A robot hand is shown on shop counters and needs a base to stand on. Heights are from the counter, in mm.

- The hand weighs about 1 kg and reaches 230 above the base's top face.
- On that face sits a coupling ring of 34 diameter with a 24 bore. It has three M2.5 threads, 5.8 deep, on a radius of 14.4 at 120°.
- People turn the ring by lugs that reach a diameter of 46. Their undersides are 4.3 above the ring's base, and fingertips need 8 of height beneath them.
- The base must fit within a 100 circle, stand without rocking on a slightly uneven counter and not scratch it.
- Indoor use; 200 a year.

The base has to be wide and low, and kind to the counter. I turn it from acetal bar: every face but the screw holes is round, and the plastic won't scratch.

It is 88 mm across, inside the 100 mm circle. The rim is only 8 mm high, and a cone rises to 14 mm at the middle, 33.4 mm across at the top, just inside the ring's edge. At the lugs' outer diameter this leaves nearly 9 mm for fingertips.

Underneath, a recess 78 mm across and 2.5 mm deep leaves a rim 4.4 mm wide to stand on, so a bump under the middle doesn't rock it. Three 2.7 mm holes take M2.5 screws from below. Their heads sit 6.5 mm up in 5 mm bores, clear of the counter, with 7.5 mm of plastic above them; a 12 mm screw then enters the ring by 4.5 mm.

The model, in CadQuery:

```python
"""Foot."""

import math
import cadquery as cq

RING_LOW = 14
CLAW_ANGLES = (-55, 65, 185)
FOOT_SCREW_R = 14.4
FOOT_D, FOOT_RIM, FOOT_CONE_D, FOOT_CONE_Z, FOOT_BLEND, FOOT_TOP_D = 88, 8, 42, 9.4, 11, 33.4
FOOT_RELIEF_D, FOOT_RELIEF = 78, 2.5  # so that it stands on its rim


def polar(r, angle, about=(0, 0)):
    return about[0] + r * math.cos(math.radians(angle)), about[1] + r * math.sin(math.radians(angle))


FOOT_SCREWS = [polar(FOOT_SCREW_R, a + 54) for a in CLAW_ANGLES]
FOOT_SEAT = RING_LOW - 7.5
FOOT_PROFILE = [(0, 0), (FOOT_D / 2 - 0.6, 0), (FOOT_D / 2, 0.6), (FOOT_D / 2, FOOT_RIM), (FOOT_CONE_D / 2, FOOT_CONE_Z), (FOOT_TOP_D / 2, RING_LOW), (0, RING_LOW)]

foot = (
    cq.Workplane("XZ")
    .polyline(FOOT_PROFILE)
    .close()
    .revolve(360, (0, 0, 0), (0, 1, 0))
    .edges(cq.selectors.NearestToPointSelector((0, 0, FOOT_RIM)))
    .fillet(1)
    .edges(cq.selectors.NearestToPointSelector((0, 0, FOOT_CONE_Z)))
    .fillet(FOOT_BLEND)
)

foot = (
    foot
    .cut(cq.Workplane("XY").circle(FOOT_RELIEF_D / 2).extrude(FOOT_RELIEF))
    .cut(cq.Workplane("XY").pushPoints(FOOT_SCREWS).circle(2.7 / 2).extrude(RING_LOW))
    .cut(cq.Workplane("XY").pushPoints(FOOT_SCREWS).circle(5 / 2).extrude(FOOT_SEAT))
)

result = foot
```
